This is the outer skin of a driverless vehicle's front cabinet: face and both flanks, 650 wide, heights 223 to 1,100, ending 199 behind the face. Places are from centre line, floor and face; right is positive.

- Frame, both flanks: M5 at 190 back, heights 382, 478, 670, 850, 1,050; and 182 back, 260.
- Door: 436 wide, heights 535 to 923. Hinge screws M4 at x 231, 10 above and below 577 and 886.
- Console: 434 wide, from 946 up.
- Lamp niches: 66 × 66 at both corners, 605 to 870.
- Sensor cover: 206 × 62 oval at 358.
- Bumper, height 440: M5 at x 0, ±240 and on each flank 120 back; lead at −120.
- Right flank: 80 mm fan, 100 back, 1,015.
- Left flank, 90 back: stop collar, 66 diameter, at 1,005; 22 mm key switch at 915.

Inner parts that frame the openings are fixed to its back. 25 a year.

Face and flanks can be one sheet with two folds, so no seam shows at the front corners. I use 2 mm DC01: it folds cleanly and takes both welding and powder.

Nearly every opening is laser-cut in the flat, which costs no tooling at 25 a year; the hinges' nut holes are drilled. The door gets 2 mm all round, the oval cover 1 mm, the stop collar 1 mm. The hinge holes are 5.4 for M4 clinch nuts, so the door's screws need no hand behind them. The fan breathes through seven slots, 60 × 4, narrow enough to keep fingers out.

The niches cut right through the folded corners, so each fold survives only below 605 and above 870. Between door opening and niche a strip of 39 mm is left, and between door and console only 21 mm. These strips are limp until the inner parts are welded behind them, so the shell should be handled in its jig until then.

The model, in build123d:

```python
"""Front shell. The origin lies on the centre line and the face, at the shell's lower edge, 223 above the floor; the front is toward -y."""

import math
from build123d import *

WIDTH, LENGTH, HEIGHT = 650, 1400, 1100
HX, HY = WIDTH / 2, LENGTH / 2
SKIN = 2  # sheet of all covers, and their inside bend radius
GAP = 1  # from a seam's middle to each cover
SEAM_Y = 500  # between cabinets and side covers
SHELL_Z = 223
CLEAR = {3: 3.4, 4: 4.5, 5: 5.5, 6: 6.6, 8: 9, 10: 11}  # ISO 273 clearance holes
CLINCH = {3: 4.2, 4: 5.4, 5: 6.4, 6: 8.7}  # holes for self-clinching nuts
LEAD_HOLE = 10  # for a sensor's lead
SHELL_SCREWS = [(-SEAM_Y - 10, z) for z in (382, 478, 670, 850, 1050)]
SEAM_SCREW, SILL_SCREW_Z = 18, 260  # the foot screw's distance from the seam, and its height above the floor
SHELL_FOOT_SCREW = (-SEAM_Y - SEAM_SCREW, SILL_SCREW_Z)
BUMPER_Z = (60, 440)
BUMPER_SCREW_X, BUMPER_SCREW_Y = (-240, 0, 240), 580
BUMPER_LEAD_X = -120
DOOR_W, DOOR_Z0, DOOR_Z1, DOOR_GAP = 436, 535, 923, 2
DOOR_HINGE_X, DOOR_HINGE_Z = DOOR_W / 2 + DOOR_GAP / 2, (577, 886)
HINGE_HOLES = [(12, -10), (12, 10)]  # from the pin, and along it
OVAL_W, OVAL_H, OVAL_Z = 208, 64, 358  # the distance sensor is aimed through this opening, which a flush cover shuts
NICHE = 66
NICHE_Z0 = 605
NICHE_Z1 = 870
BUTTON_HOLE = 22.3  # IEC 60947-5-1
CONSOLE_W = 434
CONSOLE_SILL = 946
COLLAR_D = 66
SIDE_STOP, RELEASE_KEY = (610, 1005), (610, 915)  # on the left flank, ahead of the axle
FAN_AT = (-600, 1015)
FAN_PITCH = 71.5
FAN_SCREWS = [(u * FAN_PITCH / 2, v * FAN_PITCH / 2) for u in (-1, 1) for v in (-1, 1)]
VENT_SLOT, VENT_PITCH, VENT_SLOTS = (60, 4), 10, 7
FRONT = Plane.XZ.offset(HY)
RIGHT = Plane.YZ.offset(HX)
LEFT = Plane((-HX, 0, 0), x_dir=(0, -1, 0), z_dir=(-1, 0, 0))
SHELL_AT = (0, -HY, SHELL_Z)
ADD, CUT = Mode.ADD, Mode.SUBTRACT


def seen_from(origin, *planes):
    """The vehicle's planes in the coordinates of a piece that has its origin there."""
    moved = [Plane(p.origin - Vector(origin), x_dir=p.x_dir, z_dir=p.z_dir) for p in planes]
    return moved if len(moved) > 1 else moved[0]


def around(centre, spots):
    return [(centre[0] + u, centre[1] + v) for u, v in spots]


def pair(u, v=0):
    return [(-u, v), (u, v)]


def span(u0, u1, v0, v1, r=0, mode=ADD):
    """In a sketch: a rectangle between two corners."""
    boxes([((u0 + u1) / 2, (v0 + v1) / 2)], abs(u1 - u0), abs(v1 - v0), r, mode)


def boxes(spots, w, h, r=0, mode=ADD):
    with Locations(*spots):
        RectangleRounded(w, h, r, mode=mode) if r else Rectangle(w, h, mode=mode)


def dots(spots, d, mode=ADD):
    with Locations(*spots):
        Circle(d / 2, mode=mode)


def slots(spots, length, width, turn=0, mode=ADD):
    with Locations(*spots):
        SlotOverall(length, width, rotation=turn, mode=mode)


def peg(d, n0, n1, spots=((0, 0),), plane=Plane.XY, mode=ADD):
    with BuildSketch(plane.offset(n0)) as outline:
        dots(spots, d)
    extrude(outline.sketch, amount=n1 - n0, dir=plane.z_dir, mode=mode)


def hole(d, n0, n1, spots=((0, 0),), plane=Plane.XY):
    peg(d, n0, n1, spots, plane, CUT)


def bent(plane, line, n0, n1, t=SKIN):
    """A folded strip from n0 to n1: line is the middle of the sheet, and each bend has an inside radius of t."""
    points = [Vector(p) for p in line]
    normals = [Vector(a.Y - b.Y, b.X - a.X).normalized() for a, b in zip(points, points[1:])]
    mitres = [m * (t / 2) for m in (normals[0], *[(a + b) / (1 + a.dot(b)) for a, b in zip(normals, normals[1:])], normals[-1])]
    with BuildSketch(plane.offset(n0)) as section:
        Polygon(*[p + m for p, m in zip(points, mitres)], *[p - m for p, m in zip(points, mitres)][::-1], align=None)
        for point, mitre, before, after in zip(points[1:], mitres[1:], normals, normals[1:]):
            inward = mitre * math.copysign(1, before.cross(after).Z)
            fillet(section.vertices().sort_by_distance(point + inward)[0], t)
            fillet(section.vertices().sort_by_distance(point - inward)[0], 2 * t)
    extrude(section.sketch, amount=n1 - n0, dir=plane.z_dir)


def wrap(floor, z0, z1):
    """Sheet that runs across the front and back along both flanks."""
    x, y, end_y = HX - SKIN / 2, SKIN / 2 - HY, -SEAM_Y - GAP
    bent(floor, [(-x, end_y), (-x, y), (x, y), (x, end_y)], z0, z1)


def bumper_holes(front, right, left, z):
    hole(CLEAR[5], -SKIN, 0, [(x, z) for x in BUMPER_SCREW_X], front)
    hole(LEAD_HOLE, -SKIN, 0, [(BUMPER_LEAD_X, z)], front)
    hole(CLEAR[5], -SKIN, 0, [(-BUMPER_SCREW_Y, z)], right)
    hole(CLEAR[5], -SKIN, 0, [(BUMPER_SCREW_Y, z)], left)


def door_hinge_holes(way):
    return [(DOOR_HINGE_X + way * u, z + v) for z in DOOR_HINGE_Z for u, v in HINGE_HOLES]


SHELL_HOLES = [SHELL_FOOT_SCREW, *SHELL_SCREWS]
console = True

floor, front, right, left = seen_from(SHELL_AT, Plane.XY, FRONT, RIGHT, LEFT)
with BuildPart() as shell:
    wrap(floor, SHELL_Z, HEIGHT)
    with BuildSketch(floor.offset(NICHE_Z0)):
        boxes(pair(HX, -HY), 2 * NICHE, 2 * NICHE)
    extrude(amount=NICHE_Z1 - NICHE_Z0, mode=CUT)
    with BuildSketch(front):
        span(-DOOR_W / 2 - DOOR_GAP, DOOR_W / 2 + DOOR_GAP, DOOR_Z0 - DOOR_GAP, DOOR_Z1 + DOOR_GAP, 2)
        slots([(0, OVAL_Z)], OVAL_W, OVAL_H)
        dots(door_hinge_holes(1), CLINCH[4])
        if console:
            span(-CONSOLE_W / 2, CONSOLE_W / 2, CONSOLE_SILL, HEIGHT + 30, 15)
    extrude(amount=-SKIN, mode=CUT)
    with BuildSketch(right):
        dots(SHELL_HOLES, CLEAR[5])
        dots(around(FAN_AT, FAN_SCREWS), CLEAR[4])
        slots(around(FAN_AT, [(0, (k - (VENT_SLOTS - 1) / 2) * VENT_PITCH) for k in range(VENT_SLOTS)]), *VENT_SLOT)
    extrude(amount=-SKIN, mode=CUT)
    with BuildSketch(left):
        dots([(-y, z) for y, z in SHELL_HOLES], CLEAR[5])
        dots([SIDE_STOP], COLLAR_D + 2)
        dots([RELEASE_KEY], BUTTON_HOLE)
    extrude(amount=-SKIN, mode=CUT)
    bumper_holes(front, right, left, BUMPER_Z[1])

result = shell.part
```
